Background: the floor of a walking robot's torso, which joins the hips to the torso frame. Datum: midway between the hips, x across, y to the rear.

- Below: a bulkhead 24 mm thick at y = 74, with M6 threads at x = ±28, ±62, ±102 and 4 mm dowel holes at x = ±44.
- Above: two 10 mm side plates at x = ±111, with M5 threads at y = −34, 6, 54 and 4 mm dowel holes at y = −14, 26.
- Each hip drive puts up to 300 N m about x into the bulkhead; it must reach the side plates.
- A 5.6 kg battery, 192 mm wide, lies on top from y = −50 to 66 and slides out to the rear. Two 5 mm leads a side must cross below its way, behind the bulkhead. A clip 6 mm high holds each pair, with an M3 screw at x = ±60, y = 90.5.
- An inertial unit, 50 × 24 mm, with M3 screws at x = ±20, y = −64.
- Rear cover: inside at y = 117.5, on two 10 mm M4 standoffs at x = ±24.
- Close off the torso's rear underside against air.
- 100 a year.

The hip torque decides this part. Over the bulkhead's 12 mm half width, 300 N m is 25 kN, or 8.3 kN on each of the three near M6 screws. I mill the deck from 12 mm 7075-T6 plate. It stays solid round the bulkhead's screws and out to the side plates' rear screws.

Elsewhere it can be thin. Three pockets under the battery go down to a 4 mm floor and save about 0.28 kg. Behind the bulkhead two troughs with the same floor are 8 mm deep, so the 5 mm leads and their clips stay below the battery's way. Between the troughs the plate keeps its full thickness, which gives the rear edge room for M4 threads 9 mm deep.

The M6 heads are sunk 6.5 mm from above, so the battery slides over them; the M5 heads are sunk from below. The plate runs back to y = 107.5, where the standoffs begin, and all but closes the rear underside. A 56 mm wide tongue in front carries the inertial unit.

The model, in CadQuery:

```python
"""Pelvis deck. x and y are the brief's, but z counts from the ground: the underside is at z = 832, 66 above the hips."""

import math
import cadquery as cq

HIP_DROP = 110
THIGH = 285
SHIN = 345
ANKLE_Z = 60
THIGH_LEAN, SHIN_LEAN = 21, 17
HIP_Z = ANKLE_Z + SHIN * math.cos(math.radians(SHIN_LEAN)) + THIGH * math.cos(math.radians(THIGH_LEAN)) + HIP_DROP
PITCH = {2: 0.4, 2.5: 0.45, 3: 0.5, 4: 0.7, 5: 0.8, 6: 1, 8: 1.25, 10: 1.5}
CLEARANCE = {2: 2.4, 2.5: 2.9, 3: 3.4, 4: 4.5, 5: 5.5, 6: 6.6}
COUNTERBORE = {2: 4.2, 2.5: 5, 3: 6, 4: 7.5, 5: 9, 6: 11}
LEAD_IN = 0.4
FRAME_PIN, DOWEL_DEEP = 4, 6.5  # the dowels that locate the frames, and how far they are pressed in
SHELL_WALL = 2.5
DECK_CLIP = (60, 90.5)
DECK_Z, DECK_THICK, DECK_FLOOR = HIP_Z + 66, 12, 4
DECK_TOP = DECK_Z + DECK_THICK
DECK_HALF, DECK_POCKETS = 120, [(-64, 22), (0, 54), (64, 22)]  # each pocket's middle and its rear end
FRAME_X = (106, 116)
PELVIS_Y, PELVIS_SCREWS, PELVIS_DOWELS = (62, 86), (-102, -62, -28, 28, 62, 102), (-44, 44)
FRAME_FEET = (-34, 6, 54)
FRAME_DOWELS = (-14, 26)
TORSO_BACK = 120
PANEL_Y = TORSO_BACK - SHELL_WALL
DECK_Y = (-52, PANEL_Y - 10)
PANEL_FEET = (-24, 24)
IMU_Y, IMU_HOLES = -64, (-20, 20)


def slab(x, width, front, back, z):
    """A block from z up to the deck's top, with its middle at x."""
    return (
        cq.Workplane("XY", origin=(0, 0, z))
        .moveTo(x, (front + back) / 2)
        .rect(width, back - front)
        .extrude(DECK_TOP - z)
    )


def pocket(x, width, front, back):
    return slab(x, width, front, back, DECK_Z + DECK_FLOOR).edges("|Z").fillet(9)


def holes(face, points, profile):
    """Holes of the profile (r, depth)."""
    tool = (
        cq.Workplane("XZ")
        .polyline([(0, 0), *((r, -deep) for r, deep in profile)])
        .close()
        .revolve(360, (0, 0), (0, 1))
        .val()
    )
    return face.pushPoints(points).eachpoint(lambda at: tool.moved(at), True)


def reamed(face, points, d, depth):
    """Blind holes for pins, with a lead-in and the drill's end."""
    r = d / 2 - 0.1
    return holes(face, points, [(d / 2 + LEAD_IN, 0), (d / 2, LEAD_IN), (d / 2, depth), (r, depth), (r, depth + 0.7), (0, depth + 0.7 + 0.364 * r)])


def tapped(face, points, m, depth):
    """Blind threads, with the tap drill's hole beyond them."""
    r, end = (m - PITCH[m]) / 2, depth + 2 * PITCH[m]
    return holes(face, points, [(m / 2, 0), (m / 2, depth), (r, depth), (r, end), (0, end + 0.364 * r)])


def on_pelvis(places):
    return [(x, sum(PELVIS_Y) / 2) for x in places]


def on_sides(places):
    return [(s * FRAME_MID, y) for s in (1, -1) for y in places]


FRAME_MID = sum(FRAME_X) / 2


def make_pelvis_deck():
    """Its apron all but shuts the torso behind, so that the fans draw their air in at the front.
    The hips' leads lie in its two troughs, under the battery's way out.
    It is solid where the hips' torque crosses from the pelvis to the side plates."""
    front, back = DECK_Y
    # x runs to the left on the underside and the rear, where every row of holes is symmetric
    top = cq.Workplane("XY", origin=(0, 0, DECK_TOP))
    under = cq.Workplane(cq.Plane(origin=(0, 0, DECK_Z), xDir=(-1, 0, 0), normal=(0, 0, -1)))
    rear = cq.Workplane(cq.Plane(origin=(0, back, DECK_Z + DECK_THICK / 2), xDir=(-1, 0, 0), normal=(0, 1, 0)))

    tongue = slab(0, 56, IMU_Y - 12, 0, DECK_Z).edges("|Z and <Y").fillet(6)
    deck = (
        slab(0, 2 * DECK_HALF, front, back, DECK_Z)
        .edges("|Z and <Y").fillet(16)
        .edges("|Z and >Y").fillet(50)
        .union(tongue)
        .edges("|Z")
        .edges(cq.selectors.BoxSelector((-30, front - 1, DECK_Z), (30, front + 1, DECK_TOP)))
        .fillet(12)
    )

    for x, end in DECK_POCKETS:
        deck = deck.cut(pocket(x, 56, -42, end))
    for s in (1, -1):
        deck = deck.cut(pocket(s * 86, 108, PELVIS_Y[1], 140))

    deck = (
        deck.copyWorkplane(top)
        .pushPoints(on_pelvis(PELVIS_SCREWS))
        .cboreHole(CLEARANCE[6], COUNTERBORE[6], 6.5)
        .copyWorkplane(under)
        .pushPoints(on_sides(FRAME_FEET))
        .cboreHole(CLEARANCE[5], COUNTERBORE[5], 5)
    )
    deck = deck.cut(reamed(under, on_pelvis(PELVIS_DOWELS), FRAME_PIN, DOWEL_DEEP))
    deck = deck.cut(reamed(top, on_sides(FRAME_DOWELS), FRAME_PIN, DOWEL_DEEP))
    deck = deck.cut(tapped(top, [(x, IMU_Y) for x in IMU_HOLES], 3, 7))
    deck = (
        deck.copyWorkplane(under)
        .pushPoints([(s * DECK_CLIP[0], DECK_CLIP[1]) for s in (1, -1)])
        .hole(3)
    )
    # the rear cover's screws
    return deck.cut(tapped(rear, [(x, 0) for x in PANEL_FEET], 4, 9))


result = make_pelvis_deck()
```
